Each battery of our drone slides forward against a bulkhead and plugs on to a blade contact. We need something between the two that keeps spray off the contact and pushes the pack back against its latch, so that the blades don't fret under vibration.

Datum is the contact's centre on the bulkhead. The contact's tongue is 8 mm wide, 18 mm high and stands out 10 mm. Two screw heads, 3.8 mm across and 2 mm high, sit 15 mm above and below the centre. The pack's front is parallel to the bulkhead, about 71 mm wide and 80 mm high, and stops 2.5 to 2.7 mm from it. Its socket, 13 x 23 mm, is flush and centred on the tongue. The piece stays on the bulkhead when the pack is drawn out, several times a day. Quantity: 1,200 a year.

A closed ring of soft material can do both jobs, as long as the gap always squeezes it. I use self-adhesive closed-cell foam, 4 mm thick. In a gap of 2.5 to 2.7 mm it is pressed by about a third, so it seals and still pushes the pack back.

The window is 14 x 36 mm. That clears the 13 x 23 mm socket and leaves 1.1 mm beyond the screw heads, which would otherwise lift the foam. The rim is 6 mm wide all round, wider than the foam is thick, so that it doesn't roll over when a pack slides home. This makes the outside 26 x 48 mm, well within the pack's face. The corners are rounded by 8 mm outside and 2 mm inside.

The outline is flat, so a laser cuts it straight from sheet and no die is needed.

CAD program (build123d, mm):

```python
"""Pack buffer. Seals the contact all round, and holds the pack back against the latch, so that its blades don't fret."""

from build123d import *

ADD, CUT = Mode.ADD, Mode.SUBTRACT
BUFFER = (26, 48, 4)
BUFFER_RIM = 6
HERE = Location()


def block(length, width, z0, z1, at=HERE, mode=ADD, r=0):
    with BuildSketch(Plane.XY.offset(z0), mode=Mode.PRIVATE) as outline:
        RectangleRounded(length, width, r) if r else Rectangle(length, width)
    add(at * extrude(outline.sketch, z1 - z0, mode=Mode.PRIVATE), mode=mode)


with BuildPart() as buffer:
    block(*BUFFER[:2], 0, BUFFER[2], r=BUFFER_RIM + 2)
    block(*[size - 2 * BUFFER_RIM for size in BUFFER[:2]], 0, BUFFER[2], mode=CUT, r=2)

result = buffer.part
```
